A drone's outer wing panel needs a rib where the skins' inner faces follow NACA 2413 on a 486 mm chord; it passes about 90 N of air load at 3.8 g from the skins into a 40 mm spar tube glued through it, 131 mm behind the leading edge and 9 mm above the chord line. A second tube, 12 mm across, slides through at each assembly, 332 mm back and 12 mm up, and stops the panel from turning. The rib also locates stringers of 2 × 8 mm, eight on top at 15, 24, 33, 42, 51, 60, 72 and 85 % of the chord and five below at 20, 38, 56, 70 and 80 %, clears a strip lapping the first 2.4 % of the nose, and lets a 4.5 mm servo cable pass about 226 mm back. Yearly need: 24.

Ninety newtons is little for a web some 60 mm deep, so the rib can be thin and light: 3 mm birch plywood, laser-cut with every slot and hole in one pass.

It starts 1 mm behind the nose strip and ends at 95 % of the chord, where the skins are only about 7 mm apart. Its outline stands 0.15 mm inside the skins for glue. The spar hole is 40.3 mm and leaves about 11 mm of wood above and below. The second tube's hole is 12.3 mm, free enough to slide.

Thirteen upright notches, 2.3 mm wide, set the stringers' places without a jig. Between the spars and behind the nose, holes of 26, 32 and 24 mm save weight. Each leaves 13 mm to the skin, so that wood remains beneath the 8 mm notches. The servo cable uses the 32 mm hole.

The part in FreeCAD (millimetres):

```python
"""Outer rib A.

The finished part lies flat: x runs aft, y up from the chord line, z along the span from the rib's middle plane. The leading edge is at x = 1063.6.
"""

import math
import FreeCAD as App
import Part
from FreeCAD import Vector

GLUE = 0.15  # bond line
SEAM = 0.5  # the rib starts twice this far behind the nose strip
PLY_RIB = 3
WING_Z, THICK, CAMBER = 486, 0.13, 0.02  # chord plane; NACA 2413
BOOM_X, SADDLE_W = 680, 46
TIP_X = 2000
OUTER_STATIONS = ((BOOM_X + SADDLE_W / 2, 1062, 503), (TIP_X, 1078, 334))
OUTER_RIBS = (BOOM_X + SADDLE_W / 2, 830, 1006, 1270, 1530, 1750, 1981)
STRINGER_T, STRINGER_H = 2, 8
OUTER_STRINGERS = {1: [0.15 + 0.09 * k for k in range(6)], -1: [0.2, 0.38]}
SHORT_STRINGERS = {1: [0.72, 0.85], -1: [0.56, 0.7, 0.8]}  # inboard of the aileron
NOSE_LAP = 0.024  # a strip laps each skin round the leading edge, over this share of the chord; the ribs start behind it
SPAR_Y, SPAR_Z = 1195, 495
JOINER_D = 40
REAR_SPAR_Y = 1396
REAR_SPAR_Z = 498
REAR_SPAR_D = 12
WAY_Y = (1120, 1290)
SIDES = (1, -1)


def circle(d, x, y):
    """A round cutter through the rib."""
    return Part.makeCylinder(d / 2, PLY_RIB + 2, Vector(x, y, -PLY_RIB / 2 - 1))


def rectangle(width, height, x, y):
    """A rectangular cutter through the rib, with its low corner at x, y."""
    return Part.makeBox(width, height, PLY_RIB + 2, Vector(x, y, -PLY_RIB / 2 - 1))


def plate(face, thickness):
    """A flat piece, about its middle plane."""
    return face.translated(Vector(0, 0, -thickness / 2)).extrude(Vector(0, 0, thickness))


def foil_point(u, side):
    """NACA four-digit section of chord 1; side 1 is the upper face, -1 the lower, 0 the camber line."""
    half = 5 * THICK * (0.2969 * math.sqrt(u) - 0.126 * u - 0.3516 * u ** 2 + 0.2843 * u ** 3 - 0.1036 * u ** 4)
    return Vector(u, CAMBER * (1 - ((u - 0.4) / (0.4 if u < 0.4 else 0.6)) ** 2) + side * half, 0)


def foil(lead, chord, side, grow=0.0, end=1.0, count=16):
    """One face of a section, from the leading edge to end, moved outward by grow."""
    def spot(s):
        return foil_point(end * s * s * (1.5 - 0.5 * s), side) * chord + Vector(lead, 0, 0)

    points = [spot(0) - Vector(grow, 0, 0)]
    for k in range(1, count):
        s = k / count
        way = spot(s + 1e-4) - spot(s - 1e-4)
        points.append(spot(s) + Vector(-way.y, way.x, 0).normalize() * (side * grow))
    points.append(spot(1) + Vector(0, side * grow, 0))
    curve = Part.BSplineCurve()
    curve.interpolate(Points=points, Parameters=[float(k) for k in range(count + 1)])
    return curve.toShape(), points[-1]


def foil_ring(lead, chord, grow=0.0, end=1.0):
    (upper, upper_end), (lower, lower_end) = (foil(lead, chord, side, grow, end) for side in SIDES)
    return Part.Wire([upper, Part.LineSegment(upper_end, lower_end).toShape(), lower])


def station_at(table, x):
    """Leading edge and chord of a wing panel at x."""
    (x0, lead0, chord0), (x1, lead1, chord1) = table
    t = (x - x0) / (x1 - x0)
    return lead0 + (lead1 - lead0) * t, chord0 + (chord1 - chord0) * t


def wing_point(table, x, u, side):
    lead, chord = station_at(table, x)
    spot = foil_point(u, side) * chord
    return Vector(x, lead + spot.x, spot.y)


def wing_height(table, x, y, side):
    lead, chord = station_at(table, x)
    return wing_point(table, x, (y - lead) / chord, side).z


def blunt(lead, chord):
    """Cuts the nose off the rib, for the strip."""
    return rectangle(60, 120, lead + NOSE_LAP * chord + 2 * SEAM - 60, -60)


ALL_STRINGERS = {side: OUTER_STRINGERS[side] + SHORT_STRINGERS[side] for side in SIDES}


def stringer_middle(table, x, u, side):
    """It stands upright, with one edge against the skin."""
    spot = wing_point(table, x, u, side)
    skin = side * min(side * wing_height(table, x, spot.y + way * STRINGER_T / 2, side) for way in SIDES)
    return Vector(x, spot.y, skin - side * (GLUE / 2 + STRINGER_H / 2))


def stringer_notch(y, z, side, play):
    width = STRINGER_T + 2 * play
    height = 2 * STRINGER_H + 2 * GLUE
    return rectangle(width, height, y - width / 2, z + side * STRINGER_H / 2 - height / 2)


table = OUTER_STATIONS
x = OUTER_RIBS[1]
spar_d = JOINER_D
stringers = ALL_STRINGERS
ways = (*WAY_Y, 1345)
largest = 46

x += PLY_RIB
lead, chord = station_at(table, x)
rib = plate(Part.Face(foil_ring(lead, chord, -GLUE, 0.95)), PLY_RIB)

cutters = [
    blunt(lead, chord),
    circle(spar_d + 2 * GLUE, SPAR_Y, SPAR_Z - WING_Z),
    circle(REAR_SPAR_D + 2 * GLUE, REAR_SPAR_Y, REAR_SPAR_Z - WING_Z),
]
for side, shares in stringers.items():
    for u in shares:
        middle = stringer_middle(table, x - PLY_RIB / 2, u, side)
        cutters.append(stringer_notch(middle.y, middle.z, side, GLUE))
for y in ways:
    top, bottom = (wing_height(table, x, y, side) for side in SIDES)
    cutters.append(circle(min(round(top - bottom) - 2 * (STRINGER_H + 5), largest), y, (top + bottom) / 2))

result = rib.cut(cutters)
Part.show(result)
```
